- The front frame round a laptop's screen. It hides the display's edges and wiring, and comes off for repair.
- Datum: lid centre, y toward the top edge, z = 0 at the bezel's underside.
- Picture: 293.8 x 165.2 mm, centred at (0, 8.7). The display may sit 0.5 mm off in any direction.
- Locating holes, 1.9 mm across and at least 2 mm deep, at (±90, 101.3) and (±149, -89).
- Double-sided tape, 0.1 mm thick, holds it to the lid's inner frame, the hinge mounts and the display. The tape lets go when warmed.
- Behind it at y = 101.3: a camera lens, 2.8 mm across, at x = 0; a light sensor at x = -15; an indicator LED at x = 8.
- A rubber line surrounds it, its inner face 320.4 x 210.6 mm with its top at y = 111.2; corners 12.2 mm at the top, 10.2 at the bottom. The line's 0.5 mm foot reaches 1.2 mm inward and must be held down.
- The shut laptop's deck comes to z = 1.1 and must not touch it.
- Yearly need: 200,000.

A wide, thin ring with small openings and locating pegs suits injection moulding, here in PC-ABS. It is 0.9 mm thick, which leaves 0.2 mm to the deck.

The outline is 320 x 210.2 mm. That gives 0.2 mm to the rubber line and covers 1 mm of its foot. The window clears the picture by 0.8 mm a side: 0.5 for the display's shift and 0.2 for play at the pegs, with 0.1 over.

Four pegs, 1.5 mm across and 1.5 long, enter the holes. Their ends also take the gates, out of sight. From there the melt runs at most about 150 mm, to the middle of the lower bar.

The camera looks through a 3.3 mm square, the light sensor through a 2.6 mm hole and the LED through 1 mm. Walls have 1 degree of draft, and the visible outer and window edges are rounded 0.25 mm.

CAD program (CadQuery, mm):

```python
"""Bezel."""

import cadquery as cq

WIDTH = 324
LENGTH = 226
CORNER = 14
DRAFT = 1
BLEND = 0.25
LOWER_Y, LOWER_CORNER = -101.2, 12
BEZEL = 0.9
BEZEL_INSET = 2
ACTIVE, ACTIVE_Y, ACTIVE_CLEAR = (293.8, 165.2), 8.7, 0.8
CAMERA_Y, CAMERA_OPENING, SENSOR_X, SENSOR_OPENING, LED_X = 101.3, 3.3, -15, 2.6, 8
LED_OPENING = 1  # the thinnest core pin
PEG_D, PEG_LENGTH = 1.5, 1.5
TOP_PEG, CHIN_PEG = (90, CAMERA_Y), (149, -89)
PEGS = [(side * x, y) for side in (-1, 1) for x, y in (TOP_PEG, CHIN_PEG)]


def outline(inset):
    """The bezel's outline; the inset counts from the lid's edge, and from LOWER_Y at the hinge side."""
    x, top, low = WIDTH / 2 - inset, LENGTH / 2 - inset, LOWER_Y + inset
    upper, lower = CORNER - inset, LOWER_CORNER - inset
    return (
        cq.Sketch()
        .polygon([(-x, low), (x, low), (x, top), (-x, top), (-x, low)])
        .vertices("<Y")
        .fillet(lower)
        .reset()
        .vertices(">Y")
        .fillet(upper)
        .reset()
    )


def opening(y, width, height, radius):
    """A rounded rectangle centred at (0, y)."""
    return (
        cq.Sketch()
        .push([(0, y)])
        .rect(width, height)
        .reset()
        .vertices()
        .fillet(radius)
        .reset()
    )


window = opening(ACTIVE_Y, *[size + 2 * ACTIVE_CLEAR for size in ACTIVE], 0.5)
camera = opening(CAMERA_Y, CAMERA_OPENING, CAMERA_OPENING, 0.4)
sensors = (
    cq.Sketch()
    .push([(SENSOR_X, CAMERA_Y)])
    .circle(SENSOR_OPENING / 2)
    .reset()
    .push([(LED_X, CAMERA_Y)])
    .circle(LED_OPENING / 2)
    .reset()
)
openings = cq.Workplane("XY").placeSketch(window, camera, sensors).extrude(BEZEL, taper=-DRAFT)

bezel = (
    cq.Workplane("XY")
    .placeSketch(outline(BEZEL_INSET))
    .extrude(BEZEL, taper=DRAFT)
    .cut(openings)
)

# blend the outer rim and the rim of the display window
face = bezel.faces(">Z").val()
rims = face.outerWire().Edges() + max(face.innerWires(), key=lambda w: w.Length()).Edges()
bezel = bezel.newObject(rims).fillet(BLEND)

# pegs, blended at the root
pegs = cq.Workplane("XY").pushPoints(PEGS).circle(PEG_D / 2).extrude(-PEG_LENGTH, taper=DRAFT)
bezel = bezel.union(pegs)
bezel = (
    bezel.edges()
    .filter(lambda e: any((e.Center() - cq.Vector(x, y, 0)).Length < PEG_D / 2 for x, y in PEGS))
    .fillet(BLEND)
)

result = bezel
```
